Each of the two cylinders in a ventilated silane cabinet stands on a scale in a shallow pit, which rests on the building floor, carries the scale and closes the body underneath; 400 are needed a year, for indoor use. Measured from the cylinder's axis and the building floor, the cabinet's floor sheet has its underside at 22 mm, a 252 mm square opening, and a 12 mm cable hole 167 mm behind and 60 mm to one side; four load cells 14 mm high, each with two 4.5 mm holes 42 mm apart across the cabinet, stand at ±98 across and ±109 in depth under a platform whose underside is at 17 mm, a cable junction with holes 64 mm apart sits in the middle, and four M5 platform catch screws seat 16 mm up at ±60 and ±112. The scale bears 120 kg, a catch screw pulls up to 100 N, and there is room for 142 mm in front, 229 behind and 153 to each side.

The pit has to close a 252 mm opening and pass 120 kg to the building floor, about 294 N per cell (120 x 9.81 / 4). Its bottom lies flat on that floor, so 3 mm mild steel only transmits the load and need not span anything. It also sets the 14 mm cells at the right height: 3 + 14 = 17 mm.

I fold a tray with four flanges, 22 mm high overall, which meet the underside of the cabinet's floor and are welded to it. The corner seams are welded shut as well, so that a leak stays inside. The tray is 276 mm wide and laps the opening by 12 mm at the front and sides. At the rear it runs on to 186 mm from the axis, to take in the cable hole.

Nobody can reach a nut from below. Ten 4 mm holes therefore take pressed-in M4 studs for cells and junction, and four 7.1 mm holes take pressed-in M5 standoffs for the catch screws. Laser and brake need no special dies at 400 a year.

The model, in CadQuery:

```python
"""Scale pan, drawn upside down: the face that lies on the building floor is z = 0, and the flanges run toward -z.

The origin is the tray's middle, 24 mm behind the cylinder's axis; y runs to the rear.
"""

import cadquery as cq

WALL = 3
SEAM = 0.2  # gap at a corner; corners and bend reliefs are welded shut, and drawn without the bead
STANDOFF_HOLE = {3: 4.2, 4: 7.1, 5: 7.1}  # self-clinching standoffs
SILL = 25
CYLINDER_Y = 275
SCALE_PAN = (276, 324)
PAN_Y = CYLINDER_Y + (SCALE_PAN[1] - SCALE_PAN[0]) / 2
CELL_GRID = (196, 218)
CELL_STUDS = 42
HOLD_GRID = (120, 224)
JUNCTION_STUDS = 64


def grid(dx, dy, nx=2, ny=2, at=(0, 0)):
    return [(at[0] + (i - (nx - 1) / 2) * dx, at[1] + (j - (ny - 1) / 2) * dy) for j in range(ny) for i in range(nx)]


def channel(width, depth, t, length):
    """Sheet bent at right angles, with its outer face on z = 0 and a flange folded down at each end of its width."""
    base = cq.Workplane("XY", origin=(0, 0, -depth))
    outside = base.box(width, length, depth, centered=(True, True, False)).edges("|Y and >Z").fillet(2 * t)
    inside = base.box(width - 2 * t, length, depth - t, centered=(True, True, False)).edges("|Y and >Z").fillet(t)
    return outside.cut(inside)


def pan(w, h, depth, t):
    """A tray with its outer face on z = 0 and four flanges folded down; all four reach the corners."""
    base = cq.Workplane("XY", origin=(0, 0, -depth))
    ends = base.pushPoints(grid(0, h - t, 1, 2)).rect(w - 2 * t - 2 * SEAM, t).extrude(depth - 2 * t)
    sides = base.pushPoints(grid(w - t, 0, 2, 1)).rect(t, h - 2 * t - 2 * SEAM).extrude(depth - 2 * t)
    return (
        channel(w, depth, t, h - 4 * t)
        .union(channel(h, depth, t, w - 4 * t).rotate((0, 0, 0), (0, 0, 1), 90))
        .union(ends)
        .union(sides)
    )


MIDDLE = (0, CYLINDER_Y - PAN_Y)
CELLS, HOLD_DOWNS = grid(*CELL_GRID, at=MIDDLE), grid(*HOLD_GRID, at=MIDDLE)
CELL_HOLES = [p for cell in CELLS for p in grid(CELL_STUDS, 0, 2, 1, cell)]
JUNCTION_HOLES = grid(JUNCTION_STUDS, 0, 2, 1, MIDDLE)

pit = pan(*SCALE_PAN, SILL - WALL, WALL)
holes = cq.Workplane("XY").pushPoints(CELL_HOLES + JUNCTION_HOLES).circle(4 / 2).extrude(-WALL)
standoff_holes = cq.Workplane("XY").pushPoints(HOLD_DOWNS).circle(STANDOFF_HOLE[5] / 2).extrude(-WALL)

result = pit.cut(holes).cut(standoff_holes)
```
